Each channel of a 96-channel air-displacement pipette needs a piston that moves 200 µL of air in 28.3 mm of travel. That makes 28,800 a year, all alike.

Datum: the floor of the moving plate in which the piston hangs; lengths run downward.

- Plate: 3.2 mm hole at 9 mm pitch. Above the floor is a space 3.6 mm high for the piston's top end and a soft 2 mm pad, which should be squeezed by 0.4 mm.
- Seal: a fixed, greased O-ring, 2.8 x 1.5, in a 5.6 mm recess. With the plate at its highest, the recess ends 72.0 mm below the datum.
- Cylinder: 3.3 mm bore. With the plate at its lowest, its floor lies 73.9 mm below the datum.

The piston must never leave the seal or touch the floor. Seal drag is about 3 N. The piston is pushed through the ring at assembly.

Volume fixes the diameter: 200 / 28.3 = 7.07 mm², which is 3 mm. In the 5.6 mm recess that squeezes the ring by 13%.

The length has a narrow window. At 73 mm the full diameter, which ends 0.4 mm earlier, stays 0.6 mm past the seal at the top, and the end clears the floor by 0.9 mm at the bottom.

A head 5 mm wide and 2 mm high hangs on the plate and leaves 1.6 mm for the pad. The loose plate hole lets the piston centre itself in its seal.

Turning this from 5 mm bar would waste nearly two thirds of the metal along the shank. At this quantity I cold-head 304 stainless wire instead, then grind and polish the shank, because the seal runs on it. A 0.4 mm chamfer leads the end into the ring without cutting it.

CAD program (OpenSCAD, mm):

```openscad
// Piston.

$fn = 96;

PISTON_D = 3;
PISTON_L = 73;
PISTON_HEAD_D = 5;
PISTON_HEAD_H = 2;
PISTON_LEAD = 0.4;

// Half section, turned about the z axis
rotate_extrude()
    polygon([
        [0, -PISTON_L],
        [PISTON_D / 2 - PISTON_LEAD, -PISTON_L],
        [PISTON_D / 2, -PISTON_L + PISTON_LEAD],
        [PISTON_D / 2, 0],
        [PISTON_HEAD_D / 2, 0],
        [PISTON_HEAD_D / 2, PISTON_HEAD_H],
        [0, PISTON_HEAD_H]
    ]);
```
